A server slide's inner channel needs a lever behind its web that locks it when drawn out, by dropping over a 5 mm pin on the next channel, and is freed by lifting a finger pad. From the lever's pivot, a 5.5 mm shoulder rivet, the locked pin stands 47 mm ahead and 8 mm below and ends 0.3 mm short of the web; a second such rivet sits 9 mm ahead, the pad belongs 108 mm ahead and 1.5 mm above, and the channel's flange runs 16.65 mm above. A stud head reaches 1.5 mm behind the web between 82 and 95 mm ahead, a hairpin spring on a post 41 mm behind the pivot pushes upwards, the locked slide must bear 200 N inwards and, when a server drawn out at 0.3 m/s runs against the pin, 300 N outwards, and 100,000 are needed a year.

A push must not lift the lever, so the notch for the pin is an arc about the pivot and the force passes through the pivot. Ahead of the notch a ramp of about 25 degrees rides over the pin as the slide comes out. A 5 degree lift clears the front tooth by about 0.35 mm, while the longer jaw behind still blocks the way out.

Beside the notch, the 200 N push inwards acts 8.6 mm off the middle of an 11.7 × 1.5 mm strip, about 60 MPa. Outwards, the jaw takes the 300 N, and the pivot rivet bears on the 3.35 mm bridge between its hole and the second rivet's slot. Even as a plain beam 6.7 mm long, loaded in its middle, the bridge sees only about 180 MPa, which hardened C45 bears easily. Wear on ramp and tooth matters more, so the lever is C45, stamped soft, then hardened, plated and baked.

A tail behind the pivot takes the spring and rests on the flange when locked; an ear in front meets the flange when lifted. The second rivet runs in a slot and holds the lever flat. The tongue for the pad is set back 1.7 mm and passes 0.25 mm under the stud head. A 2.5 mm hole keys the pad.

The model, in FreeCAD:

```python
"""Lock lever right. Hardened lever, about its pivot: tongue, ramp, notch and stop jaw in front, the spring's tail behind.

Drawn lying flat: x points up in use, y to the rear, z toward the channel's web."""

import FreeCAD as App
import Part
from FreeCAD import Vector
from math import atan2, cos, degrees, hypot, radians, sin

INNER_STROKE = 392
DIE_R = 0.6
SHOULDER_D = 5.5
FIT = 0.1
PLAY = 0.2
LEVER_T, LEVER_R, LEVER_SWING, LEVER_Y, KEEPER_Y, LEVER_NOSE, LEVER_STOP_X = 1.5, 2.25, 5, 476, 467, -64, 16.65
LOCK_PIN = (-8, 37)
LOCK_D = 5
LEVER_JAW = ((2, 24), (-6, 10), (-6, 2), (-1.5, 0), (-1.5, -5.2), (3, -15))  # from the lock pin
TAIL_X = 11.6
TAIL_KNEE = 34
TAIL_L = 81
TONGUE_W, TONGUE_DROP, TONGUE_ANGLE, TONGUE_L, KEY_D = 6.5, 1.7, 30, 45, 2.5  # it passes under the stud's head
PAD_X = 1.5
PAD_Y = 368


def polar(length, angle, centre=Vector(0, 0, 0)):
    return centre + Vector(length * cos(radians(angle)), length * sin(radians(angle)), 0)


def arc(radius, start, sweep, centre=Vector(0, 0, 0)):
    points = [polar(radius, start + part * sweep, centre) for part in (0, 0.5, 1)]
    return Part.Arc(*points).toShape()


def upright_edges(shape):
    return [e for e in shape.Edges if e.BoundBox.ZLength > LEVER_T / 2]


pin_x, pin_y = LOCK_PIN[0], LOCK_PIN[1] + INNER_STROKE - LEVER_Y
keeper, swing = KEEPER_Y - LEVER_Y, radians(LEVER_SWING)
throw, ear_x = 2 * PLAY - keeper * sin(swing), (LEVER_STOP_X + (LEVER_NOSE + DIE_R) * sin(swing)) / cos(swing)

# the ear and the tail stop on the inner member's flange
ear = [(ear_x, LEVER_NOSE), (ear_x, LEVER_NOSE + 5), (6.5, pin_y), (6.5, 0)]
tail = [(LEVER_STOP_X - 0.5, TAIL_KNEE - 4), (LEVER_STOP_X, TAIL_L), (TAIL_X, TAIL_L), (TAIL_X, TAIL_KNEE), (-5.5, 3)]
jaw = [(pin_x + x, pin_y + y) for x, y in LEVER_JAW]
outline = [Vector(x, y, 0) for x, y in ear + tail + jaw + [(PAD_X - TONGUE_W / 2, LEVER_NOSE)]]
lever = Part.Face(Part.makePolygon(outline + outline[:1])).extrude(Vector(0, 0, LEVER_T))
corners = [
    e
    for e in upright_edges(lever)
    if e.CenterOfMass.x > PAD_X or e.CenterOfMass.y > LEVER_NOSE + 1  # the tongue's corner stays sharp
]
lever = lever.makeFillet(DIE_R, corners)

# an arc about the pivot, so that a push can't lift the lever
track_r, track_start, track_sweep = hypot(pin_x, pin_y) + FIT, degrees(atan2(pin_y, pin_x)) + 0.2, -12
track_end = track_start + track_sweep
notch_r = (LOCK_D + PLAY) / 2
notch_wire = Part.Wire([
    arc(track_r + notch_r, track_start, track_sweep),
    Part.makePolygon([polar(track_r + notch_r, track_end), polar(track_r - notch_r, track_end)]),
    arc(track_r - notch_r, track_start, track_sweep),
    arc(notch_r, track_start, 180, polar(track_r, track_start)),
])
notch = Part.Face(notch_wire).extrude(Vector(0, 0, LEVER_T))
pivot_hole = Part.makeCylinder((SHOULDER_D + FIT) / 2, LEVER_T)

# the keeper rivet holds the lever flat, and backs up both stops
keeper_hole = Part.makeBox(
    SHOULDER_D + throw,
    SHOULDER_D + PLAY,
    LEVER_T,
    Vector(FIT - throw - SHOULDER_D / 2, keeper - (SHOULDER_D + PLAY) / 2, 0),
)
keeper_hole = keeper_hole.makeFillet(2, upright_edges(keeper_hole))
lever = lever.cut(notch).cut(pivot_hole).cut(keeper_hole)

# the tongue is set down by two opposite bends
turn = radians(TONGUE_ANGLE)
bends = 2 * LEVER_R + LEVER_T
ramp = (TONGUE_DROP - bends * (1 - cos(turn))) / sin(turn)
outer_r = LEVER_R + LEVER_T
first = Vector(LEVER_NOSE - 2, -LEVER_R, 0)
second = Vector(first.x - bends * sin(turn) - ramp * cos(turn), outer_r - TONGUE_DROP, 0)
pad = polar(outer_r, -90, second)
tongue_wire = Part.Wire([
    Part.makePolygon([
        polar(outer_r, 90, first),
        Vector(LEVER_NOSE, LEVER_T, 0),
        Vector(LEVER_NOSE, 0, 0),
        polar(LEVER_R, 90, first),
    ]),
    arc(LEVER_R, 90, TONGUE_ANGLE, first),
    Part.makePolygon([polar(LEVER_R, 90 + TONGUE_ANGLE, first), polar(outer_r, TONGUE_ANGLE - 90, second)]),
    arc(outer_r, -90, TONGUE_ANGLE, second),
    Part.makePolygon([
        pad,
        pad + Vector(-TONGUE_L, 0, 0),
        pad + Vector(-TONGUE_L, LEVER_T, 0),
        pad + Vector(0, LEVER_T, 0),
    ]),
    arc(LEVER_R, -90, TONGUE_ANGLE, second),
    Part.makePolygon([polar(LEVER_R, TONGUE_ANGLE - 90, second), polar(outer_r, 90 + TONGUE_ANGLE, first)]),
    arc(outer_r, 90, TONGUE_ANGLE, first),
])
tongue = Part.Face(tongue_wire).extrude(Vector(0, 0, TONGUE_W))
# stand the side view up: its x runs along y, its y along z
tongue.Placement = App.Placement(Vector(PAD_X - TONGUE_W / 2, 0, 0), App.Rotation(Vector(1, 1, 1), 120))
key_hole = Part.makeCylinder(KEY_D / 2, 4 * TONGUE_DROP, Vector(PAD_X, PAD_Y - LEVER_Y, -2 * TONGUE_DROP))

result = lever.fuse(tongue).cut(key_hole).removeSplitter()
Part.show(result)
```
